Five fixed pins and one bearing in our gearbox need a common base that holds their centres. It lies on the floor of a drawn cup, which is flat over 39.8 mm.

Positions are radius and angle from the motor's axis, seen from the open side. Gear pins, 2.02 mm: 7.5 mm at 280.9°, and 11.5 mm at 234.0, 191.2 and 148.4°. Stop pin, also 2.02 mm: 7 mm at 0°. A flanged bush, 5 mm outside and 1.5 mm long under its flange, enters from the open side at 14.9 mm and 118°. On the axis an 8.96 mm bearing housing comes through from behind, and its end is rolled over this part to clamp the stack.

Gear hubs 3.8 mm across run against the open face. The worst pin sees about 5 N, 10 mm above it, under overload; a cover steadies the pins' far ends. Greased, indoors. 20,000 a year.

What matters is the distance between centres, since every gear mesh depends on it. A flat disc of DC01 is blanked with its holes undersize, and all of them are then reamed in one jig.

The disc is 39.6 mm across, so it lies on the cup's flat floor without riding up the corner. It is 1.5 mm thick, the length of the bush's seat. The pins have 2 mm holes, a press fit of 0.02 mm. With a 0.3 mm chamfer, 1.2 mm of seat remains. A gear pin ends flush with the disc's back and has a 0.2 mm chamfer of its own there, so it bears on 1.0 mm. Even without the cover's help, a pin's overload of 5 × 10.8 = 54 N mm gives roughly 6 × 54 / (2 × 1.0²) = 162 MPa at the edge of its hole, which the steel carries.

Each hole is chamfered on the side from which its part enters: pins and bush from the open face, the 9 mm centre hole from behind. The centre hole's open edge therefore stays square under the rolled rim. The narrowest web, between centre hole and stop pin, is 1.5 mm, and 1.2 mm at the pin hole's chamfer.

The model, in build123d:

```python
"""Carrier."""

import math
from build123d import *

def polar(radius, angle):
    return radius * math.cos(math.radians(angle)), radius * math.sin(math.radians(angle))


def angle_between(radius_a, radius_b, distance):
    """Angle at the motor's axis between two axles that stand this far apart."""
    return math.degrees(math.acos((radius_a**2 + radius_b**2 - distance**2) / (2 * radius_a * radius_b)))


MOUTH = 0.3  # chamfer of reamed seats
PIN_D = 2  # reamed seats of the axles
BUSH_SHANK = 9
KEY_R = 7
KEY_XY = (KEY_R, 0)
CARRIER_D, CARRIER_T = 39.6, 1.5
STAGES = [
    (0.3, 10, 40, 0.25),
    (0.3, 16, 40, 0.2),
    (0.3, 16, 40, 0.2),
    (0.3, 16, 40, 0.2),
    (0.3, 17, 34, 0.2),
    (0.4, 12, 40, 0.3),
    (0.3, 16, 72, 0.2),
]
CENTRES = [m * (small + large) / 2 for m, small, large, shift in STAGES]
CLUSTER_R, DRIVE_R, DRIVE_ANGLE = 11.5, 14.9, 118
AXLE_RADII = [CENTRES[0], CLUSTER_R, CLUSTER_R, CLUSTER_R, DRIVE_R]
AXLE_SPACING = [angle_between(a, b, c) for a, b, c in zip(AXLE_RADII, AXLE_RADII[1:], CENTRES[1:])]
CLUSTER_XY = [polar(r, DRIVE_ANGLE + sum(AXLE_SPACING[k:])) for k, r in enumerate(AXLE_RADII[:4])]
DRIVE_XY = polar(DRIVE_R, DRIVE_ANGLE)
TAIL_BUSH = (2, 5, 1.5, 8, 1.5)
UP = (Align.CENTER, Align.CENTER, Align.MIN)


def half_section(points, radii=()):
    """Half section through (radius, z) points, for a revolve; radii: (index of a point, its fillet)."""
    with BuildSketch() as section:
        Polygon(*points, align=None)
        for index, radius in radii:
            fillet(section.vertices().sort_by_distance((*points[index], 0))[0], radius)
    return Plane.XZ * section.sketch


def seats(diameter, thickness, places, front=True, mouth=MOUTH):
    """Reamed holes through a plate or wheel, chamfered on the face that the part enters."""
    r = diameter / 2
    outline = [(0, 0), (r + mouth, 0), (r, mouth), (r, thickness), (0, thickness)]
    hole = revolve(half_section([(x, thickness - z if front else z) for x, z in outline]), Axis.Z, mode=Mode.PRIVATE)
    return [Pos(x, y) * hole for x, y in places]


CARRIER_SEATS = [(PIN_D, [*CLUSTER_XY, KEY_XY], True), (TAIL_BUSH[1], [DRIVE_XY], True), (BUSH_SHANK, [(0, 0)], False)]

with BuildPart() as carrier:
    Cylinder(CARRIER_D / 2, CARRIER_T, align=UP)
    for diameter, places, front in CARRIER_SEATS:
        add(seats(diameter, CARRIER_T, places, front), mode=Mode.SUBTRACT)

result = carrier.part
```
